At the elbow of a desktop robot arm, a three-pivot piece passes the turret's attitude on to the gripper, so that a held object keeps its tilt. It turns freely on an M3 screw at the elbow axis; from there, with x to the rear and y up, it must hold an M3 screw at (36.0, 17.5) mm for the rod from the turret, on its outer face, and another at (-10.9, 17.4) mm for the rod to the gripper, on its inner face. Each rod pushes or pulls with about 1 N, and 2,000 pieces a year are needed.

Three pins in fixed places call for a stiff flat plate. This one is laser-cut from 3 mm cast acrylic and left solid between its eyes.

The elbow hole is 3.2 mm, so the piece turns on its screw. The two rod holes are 2.6 mm, where the screws form threads and stay fixed while the rods turn. That needs no nuts on either face.

The elbow eye has a radius of 5 mm and the others 4 mm, which leaves 3.4 and 2.7 mm of wall round the holes. Loads of 1 N ask for no more.

Hollow arcs join the eyes, with radii of 75 mm below, 65 mm above and 22 mm in front. Each arc touches its eyes without a corner, so the outline has no notch where a knock could start a crack.

CAD program (FreeCAD, mm):

```python
"""Triangle. Three eyes joined by hollow edges that touch them."""

from math import acos, atan2, cos, degrees, dist, radians, sin

import FreeCAD as App
import Part
from FreeCAD import Vector

T = 3.0  # cast acrylic sheet, bought between 2.9 and 3.1
RUN_D = 3.2  # an M3 screw passes or runs here
BITE_D = 2.6  # an M3 screw forms its own thread here, which grips it and keeps a pivot's end play set
ROD_W = 8.0
REAR_ARM, REAR_ANGLE = 40.0, 26.0  # the triangle's rear hole from the elbow
FRONT_ARM, FRONT_ANGLE = 20.5, 122.0  # its front hole from the elbow
TRIANGLE_HUB_R, TRIANGLE_HOLLOWS = 5.0, (75.0, 65.0, 22.0)  # lower, upper and front edge


def polar(length, angle, start=(0, 0)):
    return start[0] + length * cos(radians(angle)), start[1] + length * sin(radians(angle))


def heading(a, b):
    return degrees(atan2(b[1] - a[1], b[0] - a[0]))


def apex(a, from_a, b, from_b):
    """The point at these distances from a and b, to the right of the line from a to b."""
    span = dist(a, b)
    return polar(from_a, heading(a, b) - degrees(acos((from_a**2 + span**2 - from_b**2) / (2 * from_a * span))), a)


def arc(*points):
    return Part.Arc(*[Vector(x, y, 0) for x, y in points]).toShape()


def holes(diameter, *places):
    return [Part.makeCylinder(diameter / 2, T + 2, Vector(x, y, -1)) for x, y in places]


rear, front = polar(REAR_ARM, REAR_ANGLE), polar(FRONT_ARM, FRONT_ANGLE)
eyes = [((0, 0), TRIANGLE_HUB_R), (rear, ROD_W / 2), (front, ROD_W / 2)]
edges = list(zip(eyes, eyes[1:] + eyes[:1], TRIANGLE_HOLLOWS))
centres = [apex(a, ra + hollow, b, rb + hollow) for (a, ra), (b, rb), hollow in edges]

outline = []
for ((a, ra), (b, rb), hollow), centre, following in zip(edges, centres, centres[1:] + centres[:1]):
    start, end = heading(b, centre), heading(b, following)
    p, q = polar(ra, heading(a, centre), a), polar(rb, start, b)
    middle = (p[0] + q[0]) / 2, (p[1] + q[1]) / 2
    outline.append(arc(p, polar(hollow, heading(centre, middle), centre), q))
    sweep = (end - start) % 360
    outline.append(arc(q, polar(rb, start + sweep / 2, b), polar(rb, end, b)))

part = Part.Face(Part.Wire(outline)).extrude(Vector(0, 0, T))
part = part.cut(holes(RUN_D, (0, 0)) + holes(BITE_D, rear, front))

result = part
Part.show(result)
```
